This part carries the motor and batteries of a light fan-driven model boat, and rests on two crosspieces. Take the front crosspiece's centreline as zero. The rear one is 75.5 mm aft, and adhesive pads 15 mm long sit on both. The motor is 20.4 mm wide and 25.1 mm long, lies on a flat and has its front face 53 mm ahead of zero. The propeller sweeps past 61 mm ahead. The battery holder, 58 mm long and 32.4 mm wide, starts 5 mm aft and may have to move 30 mm further aft to trim the boat. Both are held by adhesive strips 12 mm wide. Fitting the leads can press the front tip down with 5 N. It will be splashed. Quantity is 20,000 a year.

Everything sits in one line, so the deck can be a flat strip. I make it from 2 mm plywood, whose crossed plies resist splitting along a narrow piece.

It is 148 mm long. The front tip stops 52.5 mm ahead of zero, just behind the motor's face and more than 8 mm short of the blades. The tail reaches 95.5 mm aft, so the holder still has deck under it after moving 30 mm.

The width is 20 mm, about that of the motor. That takes the 12 mm strips with room to spare, and matching the holder's width would only add some 2 g.

The 5 N push acts 45 mm ahead of the front pad: 225 N·mm on 20 × 2² / 6 = 13.3 mm³ is 17 MPa. A 1 mm sheet would see 68 MPa. Thin three-ply birch bears some 60 MPa along the grain of its outer plies but only about 10 MPa across it, so 2 mm holds and 1 mm doesn't, provided that this grain runs along the deck's 148 mm. The model below gives this direction for the cutting drawing.

A laser cuts the outline with 6 mm corners. It leaves a brown edge, which does no harm here.

Splashes do: bare plywood swells and lets go of the adhesive strips, and indoor glue lets the plies part. So I choose birch plywood with waterproof glue. Once cut, the deck is wiped free of soot and gets two thin coats of varnish on faces and edges, dry before the strips and pads go on.

CAD program (CadQuery, mm):

```python
"""Deck: length along y, aft toward +y, underside at z = 0. The origin is at the deck's middle, 21.5 mm aft of the front crosspiece's centreline."""

import cadquery as cq

# Three-ply birch with waterproof glue, the outer plies' grain along y; varnished twice on faces and edges after cutting
DECK_L, DECK_W, DECK_T, DECK_R = 148, 20, 2, 6
width = DECK_W
length = DECK_L
thickness = DECK_T
radius = DECK_R

plate = (
    cq.Workplane("XY")
    .rect(width, length)
    .extrude(thickness)
    .edges("|Z")
    .fillet(radius)
)

result = plate
```
